Design the compartment that holds two LR44 cells in a sealed toy hull and keeps the hull shut when the door is off. Datum: the door's flat face, Z into the hull, X aft; the cells meet at X 0.7.

- Cells: 11.6 mm across, 5.4 mm long, axes along X at Z 2.2, loaded from below.
- Two leaf contacts: plates 4.4 mm wide, backs 6.3 mm either side of X 0.7, shoulders at Z 9.2. Their 2.8 x 0.15 mm tags come out on top. Stop a leaf within 0.2 mm past the longest cells.
- Hull, of ABS: a ledge at Z 2.2 with a 16.9 x 14.6 mm window, and 19.2 x 16.9 mm free below. Round the insert the window runs on 4.8 mm wide, with 7.1 mm free below Z 1.3.
- Door: hooks into the hull at X 10.6, seals on a 0.65 mm wide, 1.6 mm high rubber ring, whose own eight ribs, 1.2 mm thick, grip the walls of its groove, and is screwed to an M1.6 insert, 3 mm long for a 2.6 mm hole, at X -10.7.
- Circuit board above: stay below Z 12.

Water at 15 kPa reaches everything outside the rubber ring. 500,000 a year.

The joint with the hull is the risk, so it is arranged to be pushed shut. A 19 x 16.7 mm flange lies under the ledge and laps it by 1.05 mm all round; gasket and water both press it upward. It is cemented there, which suits ABS, and the shape is an open cup that injection moulding forms without side cores. The door's screw, though, pulls the boss back down with nearly half the gasket's force (9.9 / 21.3, by the levers from the hook), so at that end the cement has to hold the joint shut.

A 1 mm vault arches over the cells in a 14.2 x 11.9 mm pocket. Around its mouth runs the rubber ring's groove, 1 mm wide and 1.2 mm deep, which squeezes 1.6 mm of rubber by 25%.

The insert goes into a blind boss, so its hole cannot leak into the hull. The boss ends on the datum and stops the door.

Each tag passes through a 0.3 mm slot in a raised pad, with a small well for sealant. Four ribs, two beside each leaf, guide the cells in and stop them 0.1 to 0.2 mm past their longest position.

The model, in FreeCAD:

```python
"""Battery bay."""

import math

import FreeCAD as App
import Part
from FreeCAD import Vector

DRAFT, RIB_DRAFT = 1, 0.6
RIB = 0.9
GLUE_GAP = 0.1
LEAD_IN = 0.3
THROUGH = 12  # reaches past the part's top and sides
CELL_H = 5.4
CELL_Z, CELL_PLAY = 2.2, 0.2
POCKET_X, POCKET_LENGTH, POCKET_WIDTH, POCKET_CORNER = 0.7, 14.2, 11.9, 2.4  # for two IEC LR44 cells
CELL_STOP_Y, CELL_STOP_T, CELL_STOP_RAMP = 3.1, 1.2, 1.6  # ribs beside the leaves guide the cells in and take a knock
BAY_WALL, BAY_LAP = 1, 1.15  # the flange laps under the shells' ledge
BAY_LIP, BAY_LIP_GAP, BAY_OUTER_LIP, BAY_OUTER_LIP_GAP = 0.95, 0.15, 0.45, 0.55  # the groove's walls, and how far they end above the hatch
GROOVE_WIDTH, GROOVE_DEPTH = 1, 1.2  # filled to 84%
SCREW_X = -10.7
NUT_D = 2.6
NUT_BOSS_D = 4.6
NUT_HOLE_DEPTH = 3.6
CONTACT_X = 6.3
CONTACT_WIDTH = 4.4
TAG_WIDTH = 2.8
CONTACT_SHOULDER = 9.2
CONTACT_RECESS, TAG_SLOT, TAG_PAD = 0.8, 0.3, (2.7, 6.4)  # the slot is potted after the lead is soldered on
FLANGE = BAY_LIP + GROOVE_WIDTH + BAY_OUTER_LIP
FLANGE_TOP = GROOVE_DEPTH + BAY_WALL
LEDGE_TOP = FLANGE_TOP + RIB
TAG_PAD_TOP = CONTACT_SHOULDER + BAY_WALL


def rectangle(x, length, width, z):
    """A level rectangle's outline, centred on that x."""
    a, b = length / 2, width / 2
    return Part.makePolygon([Vector(x - a, -b, z), Vector(x + a, -b, z), Vector(x + a, b, z),
                             Vector(x - a, b, z), Vector(x - a, -b, z)])


def rounded_rectangle(x, length, width, corner, z):
    """A level rounded rectangle's outline, centred on that x."""
    a, b = length / 2 - corner, width / 2 - corner
    arcs = [Part.makeCircle(corner, Vector(x + i * a, j * b, z), Vector(0, 0, 1), turn, turn + 90)
            for i, j, turn in ((1, 1, 0), (-1, 1, 90), (-1, -1, 180), (1, -1, 270))]
    edges = []
    for arc, following in zip(arcs, arcs[1:] + arcs[:1]):
        start = arc.valueAt(arc.LastParameter)
        end = following.valueAt(following.FirstParameter)
        edges += [arc, Part.LineSegment(start, end).toShape()]
    return Part.Wire(edges)


def pocket_plan(margin, z):
    """The cell pocket's outline grown by a margin, at that height."""
    return rounded_rectangle(POCKET_X, POCKET_LENGTH + 2 * margin, POCKET_WIDTH + 2 * margin,
                             POCKET_CORNER + margin, z)


def pocket_block(margin, bottom, top, with_boss=None):
    """The grown pocket outline as a block, with the nut's boss grown by another margin."""
    up = Vector(0, 0, top - bottom)
    block = Part.Face(pocket_plan(margin, bottom)).extrude(up)
    if with_boss is not None:
        r = NUT_BOSS_D / 2 + with_boss
        nose = Part.Arc(Vector(SCREW_X, r, bottom), Vector(SCREW_X - r, 0, bottom),
                        Vector(SCREW_X, -r, bottom)).toShape()
        sides = Part.makePolygon([Vector(SCREW_X, -r, bottom), Vector(POCKET_X, -r, bottom),
                                  Vector(POCKET_X, r, bottom), Vector(SCREW_X, r, bottom)])
        boss = Part.Face(Part.Wire([nose] + sides.Edges)).extrude(up)
        block = block.fuse(boss).removeSplitter()
    return block


def vault(margin, foot):
    """The arched room over the cells, grown by a margin, from that height up."""
    shrink = THROUGH * math.tan(math.radians(DRAFT * 0.7))
    room = Part.makeLoft([pocket_plan(margin + 0.02, foot),
                          pocket_plan(margin + 0.02 - shrink, foot + THROUGH)], True, True)
    r, x = POCKET_WIDTH / 2 + margin, -POCKET_LENGTH
    arc = Part.Arc(Vector(x, -r, CELL_Z), Vector(x, 0, CELL_Z + r), Vector(x, r, CELL_Z)).toShape()
    below = Part.makePolygon([Vector(x, r, CELL_Z), Vector(x, THROUGH, CELL_Z),
                              Vector(x, THROUGH, CELL_Z - THROUGH), Vector(x, -THROUGH, CELL_Z - THROUGH),
                              Vector(x, -THROUGH, CELL_Z), Vector(x, -r, CELL_Z)])
    arch = Part.Face(Part.Wire([arc] + below.Edges)).extrude(Vector(2 * POCKET_LENGTH, 0, 0))
    return room.common(arch)


def nut_hole():
    base = Vector(SCREW_X, 0, 0)
    hole = Part.makeCylinder(NUT_D / 2, NUT_HOLE_DEPTH, base)
    return hole.fuse(Part.makeCone(NUT_D / 2 + LEAD_IN, NUT_D / 2, LEAD_IN, base))


def both_ends(shape):
    """A shape drawn at the pocket's front end about the pocket's middle, placed at both ends."""
    return [shape.rotated(Vector(0, 0, 0), Vector(0, 0, 1), turn).translated(Vector(POCKET_X, 0, 0))
            for turn in (0, 180)]


def cell_stops():
    """Two ribs on an end wall. They let a leaf bend 0.15 further than the longest cells do."""
    face, wall = -CELL_H - CELL_PLAY, -POCKET_LENGTH / 2 - 0.2
    y = -CELL_STOP_Y - CELL_STOP_T
    side = Part.makePolygon([Vector(wall, y, BAY_LIP_GAP), Vector(face - CELL_STOP_RAMP / 2, y, BAY_LIP_GAP),
                             Vector(face, y, CELL_STOP_RAMP), Vector(face + CELL_PLAY / 2, y, CONTACT_SHOULDER),
                             Vector(wall, y, CONTACT_SHOULDER), Vector(wall, y, BAY_LIP_GAP)])
    stop = Part.Face(side).extrude(Vector(0, 2 * CELL_STOP_T, 0))
    foot = CELL_STOP_T / 2
    top = foot + THROUGH * math.tan(math.radians(RIB_DRAFT))
    x = -POCKET_LENGTH
    section = Part.makePolygon([Vector(x, -CELL_STOP_Y - foot, 0), Vector(x, -CELL_STOP_Y + foot, 0),
                                Vector(x, -CELL_STOP_Y + top, THROUGH), Vector(x, -CELL_STOP_Y - top, THROUGH),
                                Vector(x, -CELL_STOP_Y - foot, 0)])
    stop = stop.common(Part.Face(section).extrude(Vector(2 * POCKET_LENGTH, 0, 0)))
    return Part.makeCompound([stop, stop.mirror(Vector(0, 0, 0), Vector(0, 1, 0))])


def bay_pocket():
    """The room for the cells, with a recess in its roof for each contact's plate."""
    width = CONTACT_WIDTH + 2 * GLUE_GAP
    recess = Part.makeBox(CONTACT_RECESS, width, 2 * BAY_WALL,
                          Vector(-CONTACT_X - 0.02, -width / 2, CONTACT_SHOULDER - 2 * BAY_WALL))
    pocket = vault(0, 0).multiFuse(both_ends(recess)).removeSplitter()
    return pocket.cut(both_ends(cell_stops()))


# A vault over the cells that shuts the hull off from the hatch
tag = -CONTACT_X - 0.02 + TAG_SLOT / 2

spread = 3 * BAY_WALL * math.tan(math.radians(DRAFT))
pad = Part.makeLoft([
    rounded_rectangle(tag + 0.2, TAG_PAD[0] + 2 * spread, TAG_PAD[1] + 2 * spread, 0.4 + spread,
                      TAG_PAD_TOP - 3 * BAY_WALL),
    rounded_rectangle(tag + 0.2, TAG_PAD[0], TAG_PAD[1], 0.4, TAG_PAD_TOP),
], True, True)

slot_width = TAG_WIDTH + 2 * GLUE_GAP
slot = Part.makeBox(TAG_SLOT, slot_width, 3 * BAY_WALL,
                    Vector(tag - TAG_SLOT / 2, -slot_width / 2, TAG_PAD_TOP - 1.5 * BAY_WALL))
well = Part.makeLoft([  # well for the sealant
    rectangle(tag, TAG_SLOT + LEAD_IN, TAG_WIDTH + 2 * LEAD_IN, TAG_PAD_TOP - LEAD_IN),
    rectangle(tag, TAG_SLOT + 3 * LEAD_IN, TAG_WIDTH + 4 * LEAD_IN, TAG_PAD_TOP),
], True, True)
slot = slot.fuse(well)

# flange, which gasket and water press against the shells' ledge
bay = pocket_block(FLANGE, BAY_OUTER_LIP_GAP, FLANGE_TOP)
bay = bay.makeChamfer(LEAD_IN, [e for e in bay.Edges if e.CenterOfMass.z > FLANGE_TOP - 0.01])

# inner lip, and the flange round the nut's boss
bay = bay.fuse(pocket_block(BAY_LIP, BAY_LIP_GAP, GROOVE_DEPTH, BAY_LAP)).removeSplitter()

# pilot in the ledge's window
bay = bay.fuse(pocket_block(FLANGE - BAY_LAP, GROOVE_DEPTH, LEDGE_TOP, 0)).removeSplitter()
bay = bay.multiFuse([vault(BAY_WALL, FLANGE_TOP), *both_ends(pad)]).removeSplitter()

# blind boss for the nut, on which the hatch is drawn tight
boss_height = NUT_HOLE_DEPTH + BAY_WALL
boss = Part.makeCone(NUT_BOSS_D / 2, NUT_BOSS_D / 2 - boss_height * math.tan(math.radians(DRAFT)),
                     boss_height, Vector(SCREW_X, 0, 0))
bay = bay.fuse(boss).removeSplitter()

# the gasket's groove
groove = pocket_block(BAY_LIP + GROOVE_WIDTH, 0, GROOVE_DEPTH).cut(pocket_block(BAY_LIP, 0, GROOVE_DEPTH))
bay = bay.cut(groove).removeSplitter()
bay = bay.cut([bay_pocket(), nut_hole(), *both_ends(slot)]).removeSplitter()

result = bay
Part.show(result)
```
